A coloured film gives a laboratory shaker's control panel its face and frames the display and lamps. It is laminated on a clear foil, 246 x 75 x 0.125 mm, which already seals the panel. Positions are in mm from the foil's middle, x right, y up.
- Must stay visible: display 37.6 x 19 at (6, -11); four lamps, 3.7 across, at x -24, y 6, -2, -10 and -18.
- Encoder shaft, 6 across, at (58, 12), under a 30 mm knob; the foil closes round the shaft.
- Power switch at (-92, -7): 20.4 x 12.7 over its snaps, long side upright. Its 15 x 21 bezel must rest wholly on the film.
- Start key at (81, -12), under a 22 mm hole in the steel: 2.6 N, 0.3 mm travel. The finger should need 5 N at most through both films.
- Gloved use, wiping with 70% ethanol.
- 600 a year.

The start key sets the thickness. With the foil, 0.18 mm of PET makes 0.305 mm. Bending that in by 0.3 mm over the 22 mm hole takes about 1.4 N (16π x 11 N mm x 0.3 / 11²). The push is as deep as the films are thick, so they also stretch, which adds about 0.6 N (1.4 N x 0.44 x (0.3 / 0.305)²). The finger thus needs about 4.6 N with the key's own 2.6 N. A 0.3 mm overlay would take it to about 7 N.

The outline is an ellipse of 246 x 75 mm, as large as the foil allows. Below about 230 x 70 mm a corner of the switch's bezel would hang over the edge.

Display and lamps show through windows 0.4 to 0.5 mm larger all round, which covers small errors in laying the film. The switch's window is 13.2 x 20.5 mm, so the snaps pass and the bezel covers the cut. The 9 mm hole round the shaft is hidden by the knob. The key has no window.

PET stands ethanol, and a steel-rule die cuts outline and windows in one stroke.

The part in FreeCAD (millimetres):

```python
"""Overlay."""

import FreeCAD as App
import Part
from FreeCAD import Vector

OVERLAY_X = 123
OVERLAY_Y = 37.5
OVERLAY_T = 0.18
ROCKER_AT = (-92, -7)
KNOB_AT = (58, 12)
DISPLAY_AT = (6, -11)
LAMPS = [(-24, 6 - 8 * k) for k in range(4)]
LAMP_HOLE = 4.5
ROCKER_WINDOW = (13.2, 20.5)
DISPLAY_SIZE = (37.6, 19)
SHAFT_HOLE = 9
DISPLAY_WINDOW = [side + 1 for side in DISPLAY_SIZE]


def window(at, size):
    x, y = at
    width, height = size
    return Part.makeBox(width, height, OVERLAY_T, Vector(x - width / 2, y - height / 2, 0))


def panel_windows(rocker):
    windows = [window(ROCKER_AT, rocker), window(DISPLAY_AT, DISPLAY_WINDOW)]
    for x, y in LAMPS:
        windows.append(Part.makeCylinder(LAMP_HOLE / 2, OVERLAY_T, Vector(x, y, 0)))
    windows.append(Part.makeCylinder(SHAFT_HOLE / 2, OVERLAY_T, Vector(*KNOB_AT, 0)))
    return windows


outline = Part.Wire([Part.Ellipse(Vector(0, 0, 0), OVERLAY_X, OVERLAY_Y).toShape()])
overlay = Part.Face(outline).extrude(Vector(0, 0, OVERLAY_T))
overlay = overlay.cut(panel_windows(ROCKER_WINDOW))

result = overlay
Part.show(result)
```
